- Two of these carry a ballast hook between them on a lander's post.
- Datum: the hook's pin, 12 mm in diameter. x points away from the post, y up.
- Post: vertical, grade 2 titanium, 38.1 mm in diameter, axis at x = -74. The pair's inner faces stand 12.3 mm apart, centred on it.
- Ballast ring: 12.7 mm wire, 76 mm mean diameter, centre at (36, -45). It stands across both cheeks and must drop straight out.
- Stop pin for the open hook: 12.7 mm, at (-20.3, -42.6).
- The crew's locking pin: 10 mm, at (-12, 55).
- Load from the hook's pin in a crane snatch: 1.2 kN on each cheek.
- A year in sea water, with grit.
- 12 a year.

Every feature lies in one plane, so the cheek is laser-cut from 6.35 mm titanium and welded to the titanium post. The back edge is 183 mm high, which gives a long seam. It stands where a plate 6.15 mm off the post's middle meets the round surface.

The slot is 17 mm wide and open at the bottom, so the 12.7 mm ring has about 2 mm each side and can fall without tilting free. The pin hole is 12.03 mm and is reamed in line with its partner after welding, since welding would pull two finished holes apart. Bearing pressure there is 1,200 / (12 x 6.35) = 16 MPa.

The stop's hole is 12.9 mm and the locking pin's 11 mm. The crew's pin must go in by hand on a moving deck.

CAD program (CadQuery, mm):

```python
"""Hook cheek."""

import math
import cadquery as cq


def sin(angle):
    return math.sin(math.radians(angle))


def cos(angle):
    return math.cos(math.radians(angle))


def swung(point, angle):
    """A point of a lever after it has dropped by that angle about its pin."""
    return point[0] * cos(angle) + point[1] * sin(angle), point[1] * cos(angle) - point[0] * sin(angle)


POST_D = 38.1
PLATE = 6.35
HOOK_IN = 74
HOOK_ARM = 36
HOOK_SWING = 65
HOOK_HEEL = 30
SAFETY_AT, SAFETY_HOLE = (-12, 55), 11  # the crew's 10 mm pin locks hook to cheeks on deck, and is drawn by its lanyard once the lander hangs outboard
PIN_L = 25
PIN_HOLE = 12.03
FORK_GAP = PIN_L - 2 * PLATE
RING_SLOT = 17
STOP_D, STOP_HOLE = 12.7, 12.9
HOOK_STOP = swung((30, -HOOK_HEEL - STOP_D / 2), HOOK_SWING)

back = math.sqrt((POST_D / 2) ** 2 - (FORK_GAP / 2) ** 2) - HOOK_IN + 0.1
outline = (
    cq.Workplane("XY")
    .polyline([(back, -58), (56, -58), (76, -38), (76, 68), (26, 68), (26, 125), (back, 125)])
    .close()
    .extrude(PLATE)
    .edges("|Z")
    .filter(lambda e: e.Center().x > 0)
    .fillet(5)
)
openings = (
    cq.Workplane("XY")
    .pushPoints([(HOOK_ARM, -45)])
    .slot2D(80 + RING_SLOT, RING_SLOT, 90)
    .pushPoints([(0, 0)])
    .circle(PIN_HOLE / 2)
    .pushPoints([HOOK_STOP])
    .circle(STOP_HOLE / 2)
    .pushPoints([SAFETY_AT])
    .circle(SAFETY_HOLE / 2)
    .extrude(PLATE)
)
cheek = outline.cut(openings)

result = cheek
```
